The two side mouldings of a ball launcher's base leave a slot up the front, and this strip closes it. Mains parts lie inside, so it needs a V-0 flame rating.

Datum: floor level and the mid plane, x forward from the axis of the launcher's upright column. The slot is 38.6 mm wide. The skin beside it stands upright at x 423 up to z 190, then curves back on a 71 mm radius about x 352, z 190, until it meets the flat top of the mouldings at z 256. The strip begins above a cover whose top is at z 77. It ends at a round trim ring of 86 mm radius, whose upright axis is at x 283.

Behind the slot is a steel post, its face at x 407, with M4 threads on the mid plane at z 140 and 180. The strip may stand up to 10 mm proud. It gets knocks from feet, but carries no other load. 3,000 a year.

One moulding in flame-retardant ABS follows the skin up the front and over the shoulder. Its section is a shallow channel with a 2.5 mm wall and a crowned face, 6 mm proud of the skin. Over the flat top it keeps to its arc, and at the ring it stands about 9 mm proud, within the 10 mm allowed. The sides taper outward and are 38.1 mm apart at their inner edges, so they enter the 38.6 mm slot.

Two bosses, 8.6 mm at the foot, reach back to the post. The M4 screws therefore clamp plastic against steel and do not pull the face inward. Shallow 8 mm recesses seat the heads.

The foot stops 0.2 mm above the cover. The top is cut to an 86.3 mm radius, which leaves 0.3 mm to the ring. At that cut the strip has turned about 77°, not 90°, so its top wall still leans away from the forward pull of the mould.

The model, in FreeCAD:

```python
"""Nose strip."""

import FreeCAD as App
import Part
from FreeCAD import Vector
from math import atan2, copysign, cos, radians, tan

WALL = 2.5  # mouldings
DRAFT = 1
BORE_DRAFT = 0.6
CLEAR = {3: 3.4, 4: 4.5, 5: 5.5}  # clearance holes, ISO 273
PLATE_Z, PLATE_T = 66, 8
PLATE_TOP = PLATE_Z + PLATE_T
DECK = PLATE_TOP + 3  # top of the base cover
NOSE_CENTRE, NOSE_R, NOSE_HALF = (352, 190), 71, 19
NOSE_PROUD = 6
NOSE_SCREW_Z = (140, 180)
FEED_X = 283
RING_R, RING_TOP = 86, 272
POST_X = 407


def outline(corners, grow=0.0):
    """A closed wire through corners (x, y) or (x, y, radius), moved outward by grow."""
    spots = [Vector(c[0], c[1], 0) for c in corners]
    hand = copysign(1, sum(a.cross(b).z for a, b in zip(spots, spots[1:] + spots[:1])))
    turns = []
    for k, corner in enumerate(corners):
        come = (spots[k] - spots[k - 1]).normalize()
        go = (spots[(k + 1) % len(spots)] - spots[k]).normalize()
        angle = atan2(come.cross(go).z, come.dot(go))
        out = Vector(come.y + go.y, -come.x - go.x, 0).normalize() * hand
        tip = spots[k] + out * (grow / cos(angle / 2))
        way = copysign(1, angle * hand)
        r = max(corner[2] + grow * way, 0.2) if len(corner) > 2 and corner[2] else 0
        leg = r * abs(tan(angle / 2))
        turns.append((tip - come * leg, tip - out * (way * r * (1 / cos(angle / 2) - 1)), tip + go * leg, r))
    edges = []
    for (start, middle, end, r), following in zip(turns, turns[1:] + turns[:1]):
        if r:
            edges.append(Part.Arc(start, middle, end).toShape())
        if (following[0] - end).Length > 1e-6:
            edges.append(Part.LineSegment(end, following[0]).toShape())
    return Part.Wire(edges)


def peg(d, start, end, draft=0.0):
    """A boss, pin or hole of diameter d at start that narrows toward end by the draft."""
    start = Vector(*start)
    way = Vector(*end) - start
    if not draft:
        return Part.makeCylinder(d / 2, way.Length, start, way)
    return Part.makeCone(d / 2, d / 2 - way.Length * tan(radians(draft)), way.Length, start, way)


def nose_body(inset):
    """A crowned strip up the nose and over its shoulder."""
    x, z = NOSE_CENTRE
    root, crest = x + NOSE_R - 5, x + NOSE_R + NOSE_PROUD
    section = [
        (root - 9, -NOSE_HALF - 1.3),
        (crest - 1.5, -NOSE_HALF + 1.3, 4),
        (crest + 0.3, 0, 80),
        (crest - 1.5, NOSE_HALF - 1.3, 4),
        (root - 9, NOSE_HALF + 1.3),
    ]
    face = Part.Face(outline(section, -inset)).translated(Vector(0, 0, z))
    back = root - 0.4 * inset
    face = face.common(Part.makeBox(crest + 5 - back, 60, 2, Vector(back, -30, z - 1))).Faces[0]
    upright = face.extrude(Vector(0, 0, DECK + 0.2 - z))
    shoulder = face.revolve(Vector(x, 0, z), Vector(0, -1, 0), 82)
    return upright.fuse(shoulder).removeSplitter()


crest = NOSE_CENTRE[0] + NOSE_R + NOSE_PROUD
strip = nose_body(0).cut(nose_body(WALL))
strip = strip.cut(peg(2 * RING_R + 0.6, (FEED_X, 0, 230), (FEED_X, 0, RING_TOP + 5)))
for z in NOSE_SCREW_Z:
    strip = strip.fuse(peg(8.6, (POST_X, 0, z), (crest - 1.2, 0, z), -DRAFT))
    strip = strip.cut(peg(CLEAR[4], (crest, 0, z), (POST_X, 0, z), -BORE_DRAFT))
    strip = strip.cut(peg(8, (crest - 0.8, 0, z), (crest + 1, 0, z)))

result = strip.removeSplitter()
Part.show(result)
```
